- Takes a press ram's flat blow and sets the tool's length by screwing along a post.
- Datum: centre of the struck face; depths measured down.
- Load: 157 kN, central, up to 150 times a minute; 294 kN by mishap.
- Post: M33 × 1.5 external thread. Its 23 mm tip is 17 mm down at the shortest setting and 22 mm at the longest; full thread starts 3.5 mm below the tip.
- Lock ring: 56 mm outside, with a skirt bored 52 mm whose top is 27.5 mm down. Inside the skirt, the ring's floor is 49.5 mm down. A gap of 1 to 1.5 mm must stay open at both.
- Three M5 × 45 cap screws from above, at 21.5 mm radius, 120° apart, tips 57 mm down. The ram must not touch them.
- Turned by hand in steps of 0.05 mm of length.
- Yearly need: 300.

Two needs compete for height: solid steel under the blow and a long thread. The roof gets 16 mm. As a simply supported plate over the 33.6 mm bore it sees about 267 MPa at 157 kN, in steel that yields at 650 or more in bar this thick. Its inner corner is rounded to R5. At 294 kN I expect that corner to take a small set.

The thread goes into a hub, 51.5 mm across and 22 long, that hangs inside the ring's skirt. At the longest setting 22.5 mm stays engaged. An undercut above the thread gives the threading tool somewhere to stop.

The struck face is 32 mm across. The crown slopes away from it, and the screw counterbores start 1 mm outside it, with their seats 12 mm down, so the ram meets only plain steel. The 56 mm rim is knurled; 0.05 mm of length is nearly 6 mm of travel there.

I turn it from toughened 42CrMo4 bar, harden only the struck face, and blacken it.

The part in FreeCAD (millimetres):

```python
"""Striking head. Z points up from the centre of the rim's underside, 26 mm below the struck face."""

import math

import FreeCAD as App
import Part
from FreeCAD import Vector

CLEARANCE = {5: 5.5, 8: 9, 10: 11}
COUNTERBORE = {5: 9, 8: 14}
EDGE = 0.5
THREAD_D = 33
THREAD_PITCH = 1.5
FEMALE_D = THREAD_D + 0.15
CORE_D = THREAD_D - THREAD_PITCH
HEAD_D, HEAD_RIM_H, HEAD_CHAMFER = 56, 17, 1.5
FACE_D, CROWN_H = 32, 9  # the face that the ram strikes, inside the lock screws
HEAD_H = HEAD_RIM_H + CROWN_H
ROOF, ROOF_R = 16, 5  # solid steel under the struck face, and its corner in the bore
ROOF_Z = HEAD_H - ROOF
UNDERCUT_D, UNDERCUT_H, UNDERCUT_RAMP = 33.6, 8.5, 2  # end of the threaded bore
RING_BORE_D = 52
HUB_D, HUB_H = RING_BORE_D - 0.5, 22
LOCK_SCREW = 5
LOCK_SCREW_SEAT = 14
LOCK_SCREWS = [
    Vector(21.5 * math.cos(math.radians(a)), 21.5 * math.sin(math.radians(a)), 0)
    for a in (0, 120, 240)
]


def turned(edges):
    """The solid turned about Z from a closed outline in the XZ plane."""
    return Part.Face(Part.Wire(edges)).revolve(Vector(0, 0, 0), Vector(0, 0, 1), 360)


outline = Part.makePolygon([
    Vector(0, 0, -HUB_H),
    Vector(HUB_D / 2 - EDGE, 0, -HUB_H),
    Vector(HUB_D / 2, 0, -HUB_H + EDGE),
    Vector(HUB_D / 2, 0, 0),
    Vector(HEAD_D / 2 - HEAD_CHAMFER, 0, 0),
    Vector(HEAD_D / 2, 0, HEAD_CHAMFER),
    Vector(HEAD_D / 2, 0, HEAD_RIM_H),  # knurled on the lathe, drawn plain
    Vector(FACE_D / 2, 0, HEAD_H),
    Vector(0, 0, HEAD_H),
    Vector(0, 0, -HUB_H),
])
head = turned(outline.Edges)

bore = Part.makeCylinder(FEMALE_D / 2, HUB_H + ROOF_Z - ROOF_R, Vector(0, 0, -HUB_H))
head = head.cut(bore)

corner = Vector(UNDERCUT_D / 2 - ROOF_R, 0, ROOF_Z - ROOF_R)
arc_start = corner + Vector(ROOF_R, 0, 0)
arc_middle = corner + Vector(ROOF_R * math.sqrt(0.5), 0, ROOF_R * math.sqrt(0.5))
arc_end = corner + Vector(0, 0, ROOF_R)
undercut = Part.makePolygon([
    arc_end,
    Vector(0, 0, ROOF_Z),
    Vector(0, 0, ROOF_Z - UNDERCUT_H),
    Vector(CORE_D / 2, 0, ROOF_Z - UNDERCUT_H),
    Vector(UNDERCUT_D / 2, 0, ROOF_Z - UNDERCUT_H + UNDERCUT_RAMP),
    arc_start,
])
head = head.cut(turned(undercut.Edges + [Part.Arc(arc_start, arc_middle, arc_end).toShape()]))

for p in LOCK_SCREWS:
    hole = Part.makeCylinder(CLEARANCE[LOCK_SCREW] / 2, HUB_H + HEAD_H, p + Vector(0, 0, -HUB_H))
    counterbore = Part.makeCylinder(
        COUNTERBORE[LOCK_SCREW] / 2, HEAD_H - LOCK_SCREW_SEAT, p + Vector(0, 0, LOCK_SCREW_SEAT)
    )
    head = head.cut(hole).cut(counterbore)

result = head.removeSplitter()
Part.show(result)
```
